Two fixed light sensors tell a drive that its carriage has reached the end of its stroke. One moving flag under the carriage has to trip both.
- The beams stand 315 mm either side of mid-travel. Each must be broken when the carriage's middle is 300 mm from mid-travel.
- The sensors are forks with a slot 5 mm wide and 7 mm deep, open at the top. The top of the fork is 36 mm below the carriage's underside.
- That underside has two M3 threads, 18 mm apart along the travel and centred on the carriage. They lie 10 mm to one side of the slots' middle plane.
- The flag must be opaque and must not touch the forks at 2 m/s.
- One per machine, 300 a year.

The trip points fix the length: each beam lies 15 mm beyond the carriage's middle when it must switch, so the blade reaches 15 mm both ways and is 30 mm long. One flag then serves both ends.

The threads lie beside the slots and the forks lie below, so the flag is an L: a foot 16.5 mm wide against the carriage and a blade that hangs down 41 mm. The blade enters the slot by 5 mm and stays 2 mm off its bottom. Made of 1 mm sheet, it has 2 mm on each side, which covers the play in its 3.4 mm screw holes. It is laser cut from DC01, bent once with a 1 mm inside radius and zinc plated. At 300 a year no press tool is worth its cost.

The model, in CadQuery:

```python
"""Vane. Hangs from z = 0, the carriage's underside, with the middle of its blade on y = 0.

WEB_Z and VANE_TIP_Z are the heights of that underside and of the blade's tip above the machine's bed.
"""

import cadquery as cq

CLEARANCE = {3: 3.4, 4: 4.5, 5: 5.5, 6: 6.6}
WEB_Z = 81
VANE_LENGTH, VANE_THICK, VANE_FOOT, VANE_RADIUS, VANE_TIP_Z = 30, 1, 16, 1, 40
VANE_HOLES = [(x, -10) for x in (-9, 9)]

vane = (
    cq.Workplane("YZ")
    .polyline([
        (-VANE_FOOT, 0),
        (VANE_THICK / 2, 0),
        (VANE_THICK / 2, VANE_TIP_Z - WEB_Z),
        (-VANE_THICK / 2, VANE_TIP_Z - WEB_Z),
        (-VANE_THICK / 2, -VANE_THICK),
        (-VANE_FOOT, -VANE_THICK),
    ])
    .close()
    .extrude(VANE_LENGTH / 2, both=True)
)
vane = vane.edges(cq.selectors.NearestToPointSelector((0, VANE_THICK / 2, 0))).fillet(VANE_RADIUS + VANE_THICK)
vane = vane.edges(cq.selectors.NearestToPointSelector((0, -VANE_THICK / 2, -VANE_THICK))).fillet(VANE_RADIUS)

holes = cq.Workplane("XY").pushPoints(VANE_HOLES).circle(CLEARANCE[3] / 2).extrude(-VANE_THICK)

result = vane.cut(holes)
```
